- Job: joins a toy car's solar panel to a pivot on each side, so that a child can tilt it.
- Datum: the pivot axis, at the face of the washer that the piece turns against. Outward means away from the car's middle.
- Pivot: M4 screw. Washers 9 mm across press on both faces of the piece.
- Upright: a strip 2.8 to 3.6 mm outward, with a round end of 4.9 mm radius about the pivot. Nothing that turns with the panel may touch it.
- Panel tray: flat underside, no more than 10 mm above the pivot. Its screw hole is 4.8 mm outward. An M4 × 8 screw passes down through 5.0 mm of tray; its nut is 7 mm across flats and 2 mm high.
- Load: 10 N downward at the tray screw, all on one side.
- Indoors, in sun, 5 to 60 °C; handled by children.
- 20,000 a year.

The piece turns a vertical pivot face into a horizontal seat, so it is a small angle. It is stamped and bent from 0.8 mm DC01 and nickel plated.

The height comes from the nut and the screw's tip under the tray. With 9 mm from the pivot to the top of the horizontal leg, the nut's underside lies at 9 − 0.8 − 2 = 6.2 mm. That is 1.3 mm clear of the upright's round end. The screw's tip lies at 9 + 5 − 8 = 6 mm and clears it by 1.1 mm. At 6.8 mm the nut would run into it.

The tip needs that room. The pivot screw has 0.15 mm of play to each side in the piece's 4.3 mm hole and as much in the upright's, and an M4 × 8 may be 0.3 mm too long. That leaves 1.1 − 0.3 − 0.3 = 0.5 mm at worst. With a leg of 8.2 mm the nut would still clear, but the tip would have only 0.3 mm, which the play alone uses up, and could rub on the upright. At 9 mm the tray stays within its 10 mm.

The other hole lies 5.6 mm from the upright leg's far face, which is the 4.8 mm asked for plus the sheet.

With 10 N at a lever of 5.2 mm, the moment is 52 N mm. At the pivot hole 5.5 mm of width is left, so the stress is 52/(5.5 × 0.8²/6) = 89 MPa, below the yield of DC01. Both legs are 9.8 mm wide with round ends, which leaves no corners for fingers.

The model, in OpenSCAD:

```openscad
/* Module bracket. The origin is the bend's outer corner, in the middle of the width; x points down and z outward.
The brief's datum, the pivot axis at the washer's face, lies at x = 9, z = 0.8. */

$fn = 96;

PITCH = 10;
HOLE = 4.3;
WIDTH = 9.8; // of both legs
SHEET = 0.8;
BEND_R = 0.8;
SHORT_LEG = 5.6; // from each leg's hole to the outside of the other leg
LONG_LEG = 9;

function span(holes) = (holes - 1) * PITCH;

function arc(centre, r, angles) = [for (a = angles) centre + r * [cos(a), sin(a)]];

// A bent corner with its outside on the axes.
module angle_section(along_x, along_z, sheet = SHEET) {
    outer_r = BEND_R + sheet;
    centre = [outer_r, outer_r];
    step = 360 / $fn;
    polygon(concat(
        arc(centre, outer_r, [for (a = [180:step:270]) a]),
        [[along_x, 0], [along_x, sheet]],
        arc(centre, BEND_R, [for (a = [270:-step:180]) a]),
        [[sheet, along_z], [0, along_z]]
    ));
}

// Rounds the end of a leg along x and drills its holes.
module leg_cutter(first, holes, sheet) {
    reach = first + span(holes);
    linear_extrude(4 * sheet, center = true) {
        difference() {
            translate([reach, -WIDTH]) square(2 * WIDTH);
            translate([reach, 0]) circle(d = WIDTH);
        }
        for (k = [0:holes - 1])
            translate([first + k * PITCH, 0]) circle(d = HOLE);
    }
}

module angle_bracket(first_x, first_z, holes, sheet) {
    difference() {
        rotate([90, 0, 0])
            linear_extrude(WIDTH, center = true)
                angle_section(first_x + span(holes) + WIDTH, first_z + span(holes) + WIDTH, sheet);
        leg_cutter(first_x, holes, sheet);
        rotate([0, -90, 0]) leg_cutter(first_z, holes, sheet);
    }
}

angle_bracket(LONG_LEG, SHORT_LEG, 1, SHEET); // the long leg lifts the module's nut and screw tip over the upright's end
```
